When a circuit breaker opens under load, an arc is drawn between its contacts and rises into a chute above them. A stack of twelve like plates in each of three chutes must pull the arc in, divide it and cool it. Heights run from the closed lower ends of the slots that hold a plate.

- Slots: in both side walls of an insulating jacket, 73.3 mm apart at their floors and 2.1 mm wide at the lower end, widening upwards to 3.3 mm at the baffle. They follow each other at 6 mm pitch.
- A baffle closes the slots at 59.5 mm.
- The moving contact's arcing horn, 8 mm wide, sweeps along the middle of the stack and reaches up to 11 mm.
- Gas must pass upwards between the plates.
- Fault current: 80 kA, 690 V.
- Plates drop in from above without fasteners.
- 108,000 a year.

Twelve plates across the arc cut it into short arcs in series, each with its own voltage drop at the plate surfaces. The plates are steel because a magnetic plate draws the arc towards itself. They are blanked, which suits 108,000 a year, and nickel plated against rust.

Each plate is 73 mm wide and 59.3 mm high, which leaves 0.2 mm under the baffle, so it cannot rattle far up and down. At 1.9 mm thick it fits the 2.1 mm slot ends and leaves 4.1 mm between plates for the gas. In the wider upper ends of the slots its top edge has 1.4 mm of play, so two neighbours that lean together still leave 2.7 mm there.

A V-shaped notch opens 58 mm wide at the lower edge and narrows to 4 mm at a height of 28 mm. The steel on both sides pulls the arc up into it. The notch also lets the horn through: 11 mm up it is still about 37 mm wide, against a horn of 8 mm. Above the notch, which ends at 40 mm, 19.3 mm of solid plate takes up heat.

CAD program (build123d, mm):

```python
"""Splitter."""

import math
from build123d import *

GA14 = 1.9
SPLITTER_Z = 279
BAFFLE_Z = 338.5


def outline(*corners):
    """A polygon; a third number rounds that corner."""
    points = [c[:2] for c in corners]
    if sum(a[0] * b[1] - b[0] * a[1] for a, b in zip(points, points[1:] + points[:1])) < 0:
        points.reverse()
    with BuildSketch() as s:
        Polygon(*points, align=None)
        for radius in sorted({c[2] for c in corners if len(c) > 2 and c[2]}):
            wanted = [c[:2] for c in corners if c[2:] == (radius,)]
            fillet([v for v in s.vertices() if any(math.dist((v.X, v.Y), p) < 1e-5 for p in wanted)], radius)
    return s.sketch


PLANES = {"x": (Plane.YZ, 1), "y": (Plane.XZ, -1), "z": (Plane.XY, 1)}


def pad(axis, start, end, *sketches, taper=0, mode=Mode.ADD):
    """Extrudes sketches along an axis from start to end; with taper they narrow on the way."""
    plane, sign = PLANES[axis]
    base, length = plane.offset(sign * start), sign * (end - start)
    solids = []
    for face in (f for s in sketches for f in s.faces()):
        solid = Solid.extrude(base * face, base.z_dir * length)
        if taper:
            walls = [f for f in solid.faces() if abs(f.normal_at().dot(base.z_dir)) < 0.5]
            solid = solid.draft(walls, base, math.copysign(1, length) * taper)
        solids.append(solid)
    add(solids, mode=mode)


high = BAFFLE_Z - 0.2 - SPLITTER_Z
with BuildPart() as p:
    pad("y", -GA14 / 2, GA14 / 2, outline((-36.5, 0, 1), (-29, 0, 1), (-2, 28, 2), (-2, 40, 1.5), (2, 40, 1.5), (2, 28, 2), (29, 0, 1),
                                          (36.5, 0, 1), (36.5, high, 1), (-36.5, high, 1)))

result = p.part
```
